The robot's head turns on a hollow shaft, which is the part to design. Four leads of about 2 mm run through it, some with small plugs, and need a 14 mm way.

Measure down from the underside of the head's yoke. The yoke has 3.4 mm holes on a 28 mm circle at 0° and ±100°, and a 14 mm hole in the middle. A 6 mm wide gear lies from 16 to 22 mm. Its bore is 23 mm with two flats 20.4 mm apart, and it turns the shaft with up to 1.2 N m. The flats run parallel to the line from the axis to the yoke's 0° hole, as the gear also carries the lug that stops the head's turn. Two ball bearings of 20 mm bore lie at 25.5 to 32.5 and 48.5 to 55.5 mm. A separate ring fills the space between gear and upper bearing.

Gear, ring and bearings can only go on from below. The head must not lift out. A hand may push it sideways with 10 N, 95 mm above the upper bearing. 1,000 a year.

The 14 mm way for the leads decides the size, not the load. The push gives 950 N mm, and a 20/14 mm tube sees only 950/597 = 1.6 MPa. Aluminium 6061-T6 is enough, and saves weight high up.

Everything goes on from below, so the diameters step down: a 36 mm flange, a 24 mm neck, a 23 mm gear seat and a 20 mm journal. The gear stops against the neck's shoulder at 16 mm. The flats are 20.4 mm apart, just over the journal, so the gear slides past the bearing seats.

Bearing seats, groove and bore are turned in one chucking, which keeps them concentric. The flats are milled afterwards. A 19 mm groove at 55.5 mm takes a circlip under the lower bearing, so the head can't lift out.

The 4 mm flange has three tapped M3 holes. The 24 mm neck leaves 0.5 mm beside them, so the screws may come through.

CAD program (CadQuery, mm):

```python
"""Pan sleeve. Its origin lies in the face of its flange, and its z points down the neck."""

import math
import cadquery as cq

HEAD_Z = 790
B6804 = (20, 32, 7, 23.8)
NECK_Z = 696
NECK_FACE = 6
SUPPORT_T = 2.5
SUPPORT_L = 30
PAN_GEAR_Z = 702
SLEEVE_BORE, SLEEVE_NECK, SLEEVE_SEAT, SLEEVE_FLATS, SLEEVE_FLANGE, SLEEVE_CIRCLE = 14, 24, 23, 20.4, (36, 4), 28
CIRCLIP = (19, 23.5, 1.2)  # DIN 471, 20 mm: groove, outside, thickness
YOKE_Z = -66
YOKE_SCREW_ANGLES = (0, 100, -100)


def polar(radius, angle):
    return radius * math.cos(math.radians(angle)), radius * math.sin(math.radians(angle))


SIDES = (1, -1)

SUPPORT_TOP = NECK_Z + SUPPORT_T
SLEEVE_TOP, SLEEVE_FOOT = HEAD_Z + YOKE_Z, SUPPORT_TOP - SUPPORT_L - 4
YOKE_SCREWS = [polar(SLEEVE_CIRCLE / 2, angle) for angle in YOKE_SCREW_ANGLES]
SLEEVE_L, SLEEVE_JOURNAL, SLEEVE_GEAR = SLEEVE_TOP - SLEEVE_FOOT, SLEEVE_TOP - SUPPORT_TOP, SLEEVE_TOP - PAN_GEAR_Z - NECK_FACE
SLEEVE_SHOULDER, SLEEVE_GROOVE = SLEEVE_GEAR + NECK_FACE + 0.1, SLEEVE_JOURNAL + SUPPORT_L
SLEEVE_OUTLINE = [(B6804[0] - 1.2, SLEEVE_L), (B6804[0] - 0.01, SLEEVE_L - 0.6), (B6804[0] - 0.01, SLEEVE_SHOULDER), (SLEEVE_SEAT - 0.6, SLEEVE_SHOULDER), (SLEEVE_SEAT, SLEEVE_SHOULDER - 0.3), (SLEEVE_SEAT, SLEEVE_GEAR),
                  (SLEEVE_NECK, SLEEVE_GEAR), (SLEEVE_NECK, SLEEVE_FLANGE[1]), (SLEEVE_FLANGE[0], SLEEVE_FLANGE[1]), (SLEEVE_FLANGE[0], 0)]


def lathed(outline, bore, lead_in):
    """The solid inside an outline; its bore has a lead-in at the free end."""
    top, foot = outline[0][1], outline[-1][1]
    inside = [(bore, foot), (bore, top - lead_in), (bore + 2 * lead_in, top)]
    points = [(d / 2, z) for d, z in outline + inside]
    return cq.Workplane("XZ").polyline(points).close().revolve(360, (0, 0), (0, 1))


groove = (
    cq.Workplane("XY")
    .workplane(offset=SLEEVE_GROOVE)
    .circle(B6804[0])
    .circle(CIRCLIP[0] / 2)
    .extrude(CIRCLIP[2] + 0.1)
)

# flats for the gear
flats = (
    cq.Workplane("XY")
    .workplane(offset=SLEEVE_GEAR)
    .pushPoints([(0, s * (SLEEVE_FLATS / 2 + 15) / 2) for s in SIDES])
    .rect(30, 15 - SLEEVE_FLATS / 2)
    .extrude(SLEEVE_SHOULDER - SLEEVE_GEAR)
)

screws = cq.Workplane("XY").pushPoints(YOKE_SCREWS).circle(3 / 2).extrude(SLEEVE_FLANGE[1])  # M3

result = lathed(SLEEVE_OUTLINE, SLEEVE_BORE, 0.5).cut(groove).cut(flats).cut(screws)
```
